- Holds a vacuum valve and the end of a hose beside a robot's gripper stem.
- Datum: the stem flange's underside and the tool axis. The flange's radius is 63 mm and the stem's is 23.
- The flange has two M4 threads at 40 mm from the axis, 7 mm to each side of the bracket's centre line.
- Beside them are two M8 cap screw heads, 13 mm across, at 34.6 mm out and 20 mm to each side.
- The hose comes from above. Its fitting is 40 mm across and needs a 22.5 mm hole, with a 27 mm nut below. It must pass outside the flange.
- Valve: 0.11 kg, 40 mm high and 30 wide, with two M4 threads 20 mm apart in its back, the first 10 mm from its lower end.
- The hose can pull with 100 N as the arm moves.
- Hands reach in here. 200 a year.

An angle of 4 mm stainless sheet, 36 mm wide, is cut by laser, bent once and tumbled so that it has no sharp edges.

The level leg bolts under the flange and runs out to 114 mm. The hose hole lies 85 mm from the axis, so the 40 mm fitting clears the flange by 2 mm. The other leg drops 100 mm and carries the valve on its outer face, away from the hose's nut.

Between the two M8 heads the strip narrows to 26 mm. They leave 27 mm, so it passes with 0.5 mm on each side. The full width returns at 46 mm, beyond the heads.

The hose's pull is worst at the M4 holes: 100 N × 45 mm = 4.5 N m on 17 mm of net width, which gives about 99 MPa. 304 yields at about 215.

CAD program (FreeCAD, mm):

```python
"""Valve bracket. Hangs from the stem's flange along +x; the hose ends in its shelf."""

import math
import FreeCAD as App
import Part
from FreeCAD import Vector

VALVE_REACH = 114
VALVE_DROP = 100
VALVE_STRIP = 36
VALVE_SHEET = 4
HOSE_REACH = 85
DEVICE_HOLE = 22.5
CLEAR = {3: 3.4, 4: 4.5, 5: 5.5, 6: 6.6, 8: 9, 10: 11, 12: 13.5}
X = Vector(1, 0, 0)
Z = Vector(0, 0, 1)


def folded(reach, drop, start, y, t, r):
    """The section of sheet that is bent square at the corner of its outer side."""
    cx, cz = reach - t - r, -t - r

    def bend(radius):
        s = radius * math.sqrt(0.5)
        return Part.Arc(Vector(cx + radius, y, cz), Vector(cx + s, y, cz + s), Vector(cx, y, cz + radius)).toShape()

    def line(a, b):
        return Part.LineSegment(Vector(a[0], y, a[1]), Vector(b[0], y, b[1])).toShape()

    return Part.Face(Part.Wire([
        line((reach, -drop), (reach, cz)),
        bend(r + t),
        line((cx, 0), (start, 0)),
        line((start, 0), (start, -t)),
        line((start, -t), (cx, -t)),
        bend(r),
        line((reach - t, cz), (reach - t, -drop)),
        line((reach - t, -drop), (reach, -drop)),
    ]))


VALVE_SCREWS = [(40, -7), (40, 7)]

w, t = VALVE_STRIP / 2, VALVE_SHEET
part = folded(VALVE_REACH, VALVE_DROP, 32, -w, t, t).extrude(Vector(0, VALVE_STRIP, 0))

tools = [Part.makeBox(30, 10, t, Vector(31 - 15, y - 5, -t)) for y in (-w, w)]
tools += [Part.makeCylinder(CLEAR[4] / 2, t, Vector(x, y, -t), Z) for x, y in VALVE_SCREWS]
tools.append(Part.makeCylinder(DEVICE_HOLE / 2, t, Vector(HOSE_REACH, 0, -t), Z))
tools += [Part.makeCylinder(CLEAR[4] / 2, t, Vector(VALVE_REACH - t, 0, z - VALVE_DROP), X) for z in (10, 30)]

result = part.cut(tools)
Part.show(result)
```
